One shaft is to run through a robot's elbow, fixed to the forearm. Positions are from the arm's mid-plane, plus toward the spring balancer.

- Two taper roller bearings of 80 mm bore in the lower arm: inner rings at +60 to +86 and −86 to −60. The far one is set by a shim and must slide.
- A lip seal of 100 mm bore beside the near bearing, at +87 to +99. It runs on the shaft.
- The forearm's near ear: 100 mm bore, outer seat at +140, recessed 12 mm deep and 157 mm wide, with ten M10 threads on a 128 mm circle.
- A lever's bearing, 70 mm bore and 59 mm wide, from −194 outward, held by an M70 × 2 nut 12 mm thick.
- The balancer's bearing, 35 mm bore and 35 mm wide, centred at +330 in an eye 40 mm thick. A washer with an M10 screw in the shaft's end holds it. The balancer pulls sideways with up to 14.6 kN, at every cycle.

Quantity: 1,000 a year.

The balancer's pull on a long overhang governs. At the near bearing the lever is 257 mm: 14.6 kN × 0.257 m = 3.75 kN m, or 75 MPa in the 80 mm shaft. At the root of the 35 mm journal it is 14.6 × 17.5 = 256 N m and 61 MPa. Quenched and tempered 42CrMo4 carries that through many cycles.

The shaft is 614 mm long with a 156 mm flange. Turned from bar it would start at 92 kg and end at about 25, so at this number it is drop-forged and then turned.

The flange sits in the ear's recess under ten countersunk M10 screws. Diameters fall from it toward the far end, so the shaft is pushed in from one side. The near bearing's seat is 0.02 mm over size and grips; the far one's and the lever's are 0.02 under and let the rings slide. Outboard the shaft steps from 90 to 72 mm, then to a 44 mm collar for the balancer's bearing.

CAD program (CadQuery, mm):

```python
"""Elbow shaft, standing on its far end: z = 0 lies at -267 in the brief, and z runs toward the balancer."""

import math
import cadquery as cq

BALANCER_LANE = 330
LEAD = 1  # lead-in of bores and shaft ends
TIGHT = 0.02
PITCH = {3: 0.5, 4: 0.7, 5: 0.8, 6: 1, 8: 1.25, 10: 1.5, 12: 1.75, 16: 2, 20: 2.5, 24: 3}
CLEAR = {3: 3.4, 4: 4.5, 5: 5.5, 6: 6.6, 8: 9, 10: 11, 12: 13.5, 16: 17.5, 20: 22}


def spun(*corners):
    """A solid of revolution about z through corners (r, z)."""
    return cq.Workplane("XZ").polyline(corners).close().revolve(360, (0, 0, 0), (0, 1, 0))


def tapped(m, thread):
    """Tool for a tapped hole, down from z = 0."""
    pitch = PITCH[m]
    r, depth = (m - pitch) / 2, thread + 3 * pitch
    return spun((0, -depth - 0.6 * r), (r, -depth), (r, -thread), (m / 2, -thread), (m / 2, 2), (0, 2))


def contour(steps):
    """Corners (r, z) along stepped diameters, each exposed edge chamfered."""
    corners, z = [], 0
    for k, (d, length) in enumerate(steps):
        below, above = (min(LEAD, max((d - steps[j][0]) / 2, 0)) if 0 <= j < len(steps) else LEAD for j in (k - 1, k + 1))
        corners += [(d / 2 - below, z), (d / 2, z + below), (d / 2, z + length - above), (d / 2 - above, z + length)]
        z += length
    return list(dict.fromkeys((round(r, 4), round(z, 4)) for r, z in corners))


def length_of(steps):
    return sum(step[1] for step in steps)


ELBOW_BEARING = dict(bore=80, d=140, width=28.25, cone=26, cup=22)  # 30216
BELL_BEARING = (70, 125, 59)  # sealed double-row taper roller unit, in the lever
BALANCER_BEARING = (35, 65, 35)  # sealed double-row taper roller unit, greased for life
KM14 = (70, 92, 12, 2)
ELBOW_FLANGE = dict(flange=156, t=12, body=100, circle=128, count=10, m=10)
ELBOW_LANES = (30, 86, 100, 105, 140)  # cable slot, back of the bearing, hub face, ear, flange seat
BELL_BEARING_LANE = 194  # where the lever's bearing begins, on the far side

BALANCER_COLLAR = (44, 3.5)  # on journal and washer: they clamp the bearing's inner ring, and leave 1 mm beside the eye
BALANCER_JOURNAL = [BALANCER_COLLAR, (BALANCER_BEARING[0] - TIGHT, BALANCER_BEARING[2] - 0.5)]
BALANCER_JOURNAL_LANE = BALANCER_LANE - BALANCER_BEARING[2] / 2 - BALANCER_COLLAR[1]
ELBOW_FACE, CONE_LANE = ELBOW_LANES[4] + ELBOW_FLANGE["t"], ELBOW_LANES[1] - ELBOW_BEARING["cone"]
CENTRE_HOLE = 8

# steps from the tip to the flange, and what stands beyond it
inboard = [
    (KM14[0], 10.5),
    (KM14[0] - 3, 4),
    (BELL_BEARING[0] - TIGHT, BELL_BEARING[2] - 0.5),
    (ELBOW_BEARING["bore"] - TIGHT, BELL_BEARING_LANE + CONE_LANE),
    (ELBOW_BEARING["bore"] + TIGHT, ELBOW_BEARING["cone"]),
    (ELBOW_FLANGE["body"] - 0.03, ELBOW_LANES[4] - ELBOW_LANES[1]),
    (ELBOW_FLANGE["flange"], ELBOW_FLANGE["t"]),
]
outboard = [(90, 70), (72, BALANCER_JOURNAL_LANE - ELBOW_FACE - 70), *BALANCER_JOURNAL]
flange_top = length_of(inboard)
top = flange_top + length_of(outboard)

shaft = spun(*contour(inboard + outboard), (0, top), (0, 0))

# countersunk flange screws
shaft = (
    shaft.copyWorkplane(cq.Workplane("XY", origin=(0, 0, flange_top)))
    .polarArray(ELBOW_FLANGE["circle"] / 2, 0, 360, ELBOW_FLANGE["count"])
    .cskHole(CLEAR[ELBOW_FLANGE["m"]], 2.24 * ELBOW_FLANGE["m"], 90)
)

# end screw and centre hole
shaft = shaft.cut(tapped(10, 24).translate((0, 0, top)))
shaft = shaft.cut(spun((0, 0), (CENTRE_HOLE * math.tan(math.radians(30)), 0), (0, CENTRE_HOLE)))

result = shaft
```
